Carries a toy car's solar panel and lets a child tilt it from level to 45°. Datum: the middle of the board's low front edge, at its underside; x forward, z up; mm.

- Board: 47.5 × 37 × 1.2, with a rear notch 5.8 wide and 1.3 deep. A foam pad, 34 × 9 × 0.5, lies under it from x −10.5.
- Hinge lug: 5.8 wide, 2.7 radius, round x −2.1, z −2.9. The headed pin is 2 across with a 1.5 tip, enters from the left and must turn with the panel.
- Drum below: 16.8 across; with the panel level its axis lies 4.3 ahead of the pin and 9.5 below. Under the pin the drum has a flat, 7.8 from its axis, which faces up and 32° to the rear and starts 1.5 behind the axis.
- Cowl round the drum: 20 across, with a slot 13.8 wide for the cheeks and the pin's head, and 8.6 wide farther forward for the tab. The lug's heel stands 9 behind the pin and 1.4 above it.
- Socket under the board, right of y −5 but for its solder tails, which are 0.25 deep and reach y −4.5; two 1 mm leads leave to the right.
- 10 N at the rear edge, against either stop.
- 100,000 a year.

The stops set the strength. At 45° the holder lands on the drum about 3.5 mm from the pin, so 10 N at the edge becomes 10 × 45.4/3.5 = 130 N. Two cheeks, each 3 mm thick, straddle the lug, and their chins meet the drum directly.

The right cheek's eye is 1.48 mm and grips the pin's tip; the left is 2.1. The pin therefore turns in the lug, where friction can hold it.

From the cheeks a spine with two ribs runs back under the whole board. When level, it rests on the lug's heel. Foam alone would peel when a child lifts the edge, so a hook enters the notch and reaches 0.7 mm over the board, and two side clips reach over by 0.4.

A finger on the right arm pinches the leads. The part is moulded in ABS, with a window under the hook, nothing below the clips' lips, and one slide from the left for the eyes.

The part in CadQuery (millimetres):

```python
"""Panel holder. A fork with two clip arms and a front tab. Its cheeks run back as ribs under a spine, which ends in a hook over the board's rear edge."""

from math import cos, radians, sin, tan
import cadquery as cq

PANEL_ANGLE, PANEL_RANGE = 27, (0, 45)
WALL = 1.2
DRAFT = 0.6
PEG_PLAY = 0.1
PIN_GRIP = 0.02
LEAD_IN = 0.3
BLEND = 0.4  # on the edges that show
PIN_D = 1.5
JOURNAL_D = 2
CORE_R = 8.4
RIB = 1
LEAD_D, CLAMP_PINCH = 1, 0.2
LUG_R = 2.7
LUG_HALF = 2.9
PANEL_EDGE = (-1.1, 11.1)  # from the drum axis
PANEL_LENGTH = 47.5
PANEL_WIDTH = 37
BOARD = 1.2
NOTCH_DEPTH = 1.3
PAD_THICKNESS = 0.5
SPINE_HALF, SPINE_FLOOR, SPINE_TAIL = 5, 1, 0.7
HOLDER_FRONT, HOLDER_REAR, HOLDER_HALF, CLIP_FRONT, CLIP_REAR, CLIP_TOP = -2.6, -7.6, 20, -1, -10, 2.4
LIP, HOOK_LIP, HOOK_HALF = 0.4, 0.7, 2.5  # how far the side clips and the rear hook reach over the board
KEEPER_SPAN, KEEPER_WIDTH, KEEPER_THICKNESS = (-11.6, -14.5), 1.7, 1  # the finger that holds the leads to the right arm
FORK_HALF, FORK_R, SIDE_GAP = 6, 2.4, 0.1
STOP_ANGLES = (99, 91)  # between which the chins of the cheeks land on the grey drum
TOE_ANGLE, TOE_LENGTH, TAB_RELIEF = 82, 0.8, 0.1  # the tab stays clear of the grey drum
TAB_HALF, TAB_TOP, TAB_FRONT = 4, 1.9, 2.1
HINGE_ON_PANEL = (-2.1, -2.9)


def polar(radius, angle, at=(0, 0)):
    return (at[0] + radius * cos(radians(angle)), at[1] + radius * sin(radians(angle)))


def turned(point, angle, at=(0, 0)):
    return polar(point[1], angle + 90, polar(point[0], angle, at))


HINGE = turned(HINGE_ON_PANEL, -PANEL_ANGLE, PANEL_EDGE)
FORK_INSIDE = LUG_HALF + SIDE_GAP
FLOOR_TOP = -PAD_THICKNESS
FLOOR_LOW = FLOOR_TOP - SPINE_FLOOR
LIP_LOW = BOARD + SIDE_GAP
HOOK_FACE = NOTCH_DEPTH - PANEL_LENGTH - SIDE_GAP
KEEPER_FRONT, KEEPER_TOP = HOLDER_REAR - LEAD_IN, CLAMP_PINCH - WALL - LEAD_D


def raised(point, angle):
    """Where a point over the drum, given along and across the ray at angle, lies on the panel when that is tilted right up."""
    return turned(turned(point, angle, (-HINGE[0], -HINGE[1])), PANEL_RANGE[1], HINGE_ON_PANEL)


TAB_TOE, TAB_HEEL = (raised((CORE_R + TAB_RELIEF, way * TOE_LENGTH / 2), TOE_ANGLE) for way in (-1, 1))


def hinge_eyes():
    """The holes for the hinge pin, each with a lead-in on its left."""
    wide, narrow, flare = (JOURNAL_D + PEG_PLAY) / 2, (PIN_D - PIN_GRIP) / 2, LEAD_IN * tan(radians(30))
    return (
        cq.Workplane("XY")
        .polyline([(0, -FORK_HALF), (narrow, -FORK_HALF), (narrow, -FORK_INSIDE - LEAD_IN), (narrow + flare, -FORK_INSIDE), (wide, -FORK_INSIDE),
                   (wide, FORK_HALF - LEAD_IN), (wide + flare, FORK_HALF), (0, FORK_HALF)])
        .close()
        .revolve(360, (0, 0, 0), (0, 1, 0))
        .translate((HINGE_ON_PANEL[0], 0, HINGE_ON_PANEL[1]))
    )


def holder_webs(outline, outside, knuckle=0):
    """A pair of webs with this side view, from the fork's inner faces to outside; they are drafted below the spine."""
    low = HINGE_ON_PANEL[1] - FORK_R - 0.1
    lean = (FLOOR_LOW - low) * tan(radians(DRAFT))
    webs = cq.Workplane("XZ").polyline(outline).close().extrude(outside + 1, both=True)
    if knuckle:
        webs = webs.union(cq.Workplane("XZ").moveTo(*HINGE_ON_PANEL).circle(knuckle).extrude(outside + 1, both=True))
    section = (
        cq.Workplane("YZ")
        .polyline([(FORK_INSIDE, 1), (FORK_INSIDE, FLOOR_LOW), (FORK_INSIDE + lean, low), (outside - lean, low), (outside, FLOOR_LOW), (outside, 1)])
        .close()
        .extrude(PANEL_LENGTH + 1, both=True)
        .mirror("XZ", union=True)
    )
    return webs.intersect(section)


inside, (x, z) = PANEL_WIDTH / 2 + SIDE_GAP, HINGE_ON_PANEL
window_rear, keel, tail, clip_middle = x - LUG_R - 0.3, z - FORK_R + 0.05, -PANEL_LENGTH, (inside + HOLDER_HALF) / 2
chin, tab_foot = ([raised((CORE_R + gap, 0), angle) for angle in STOP_ANGLES] for gap in (0, TAB_RELIEF))

cheeks = holder_webs([(CLIP_REAR, 0), (CLIP_REAR, keel), (x, keel), (x + FORK_R - 0.05, z), *chin, (tab_foot[1][0], 0)], FORK_HALF, FORK_R)  # cheeks, whose chins are the upper stop

tab = (
    cq.Workplane("XZ")
    .polyline([(SIDE_GAP, TAB_TOP), (SIDE_GAP, 0), (-0.5, 0), (-0.5, -0.4), (tab_foot[0][0] + 0.15, tab_foot[0][1] + 0.2), tab_foot[1], TAB_HEEL, TAB_TOE, (TAB_FRONT, TAB_TOP)])
    .close()
    .extrude(TAB_HALF, both=True)
    .faces(">Z").edges("|Y")
    .fillet(BLEND)
)

ribs = holder_webs([(tail, FLOOR_TOP), (tail, FLOOR_LOW - SPINE_TAIL), (CLIP_REAR, keel), (CLIP_REAR, FLOOR_TOP)], SPINE_HALF)

# spine, with a window under the hook's lip
window = cq.Workplane("XY", origin=(HOOK_FACE, 0, FLOOR_LOW)).box(HOOK_LIP + 0.6, 2 * FORK_INSIDE, SPINE_FLOOR, centered=(False, True, False))
spine = (
    cq.Workplane("XY", origin=(tail, 0, FLOOR_LOW))
    .box(window_rear - tail, 2 * FORK_INSIDE, SPINE_FLOOR, centered=(False, True, False))
    .cut(window)
)

tip, lean = HOOK_FACE + SIDE_GAP + HOOK_LIP, (LIP_LOW - FLOOR_TOP) * tan(radians(1))
hook = (
    cq.Workplane("XZ")
    .polyline([(tail, FLOOR_TOP), (HOOK_FACE, FLOOR_TOP), (HOOK_FACE + lean, LIP_LOW), (tip, LIP_LOW), (tip, LIP_LOW + RIB), (tail + 0.7, LIP_LOW + RIB), (tail + lean, LIP_LOW + BLEND)])
    .close()
    .extrude(HOOK_HALF, both=True)
)

# cross rib under it
cross_rib = (
    cq.Workplane("XY", origin=(tail, 0, FLOOR_LOW - SPINE_TAIL))
    .box(HOOK_FACE - tail, FORK_INSIDE + SPINE_HALF, SPINE_TAIL, centered=(False, True, False))
)

arms = (
    cq.Workplane("YZ", origin=(HOLDER_REAR, 0, 0))
    .polyline([(FORK_HALF, 0), (FORK_HALF, -WALL - (inside - FORK_HALF) * tan(radians(DRAFT))), (inside, -WALL), (clip_middle, -WALL), (clip_middle, 0)])
    .close()
    .extrude(HOLDER_FRONT - HOLDER_REAR)
    .mirror("XZ", union=True)
)

clips = (
    cq.Workplane("XY", origin=(CLIP_REAR, inside, -WALL))
    .rect(CLIP_FRONT - CLIP_REAR, HOLDER_HALF - inside, centered=False)
    .extrude(WALL + CLIP_TOP, taper=DRAFT)
    .faces(">Z").edges(">Y")
    .fillet(BLEND)
    .mirror("XZ", union=True)
)

# lips, behind the arms
tip = inside - SIDE_GAP - LIP
lips = (
    cq.Workplane("YZ", origin=(CLIP_REAR + SIDE_GAP, 0, 0))
    .polyline([(clip_middle, LIP_LOW), (clip_middle, CLIP_TOP), (inside, CLIP_TOP), (tip, LIP_LOW + 0.15), (tip, LIP_LOW)])
    .close()
    .extrude(KEEPER_FRONT - CLIP_REAR - SIDE_GAP)
    .mirror("XZ", union=True)
)

# the leads go in from the middle, over this finger and under the arm
keeper_rear, keeper_low = KEEPER_FRONT - KEEPER_WIDTH, KEEPER_TOP - KEEPER_THICKNESS
finger = (
    cq.Workplane("XY", origin=(keeper_rear, KEEPER_SPAN[1], keeper_low))
    .box(KEEPER_WIDTH, KEEPER_SPAN[0] - KEEPER_SPAN[1], KEEPER_THICKNESS, centered=False)
)
finger_root = (
    cq.Workplane("XY", origin=(keeper_rear, KEEPER_SPAN[1] - RIB, keeper_low))
    .box(KEEPER_WIDTH + WALL, RIB, KEEPER_THICKNESS - KEEPER_TOP + FLOOR_TOP, centered=False)
)

result = (
    cheeks
    .union(tab)
    .union(ribs)
    .union(spine)
    .union(hook)
    .union(cross_rib)
    .union(arms)
    .union(clips)
    .union(lips)
    .union(finger)
    .union(finger_root)
    .cut(hinge_eyes())
)
```
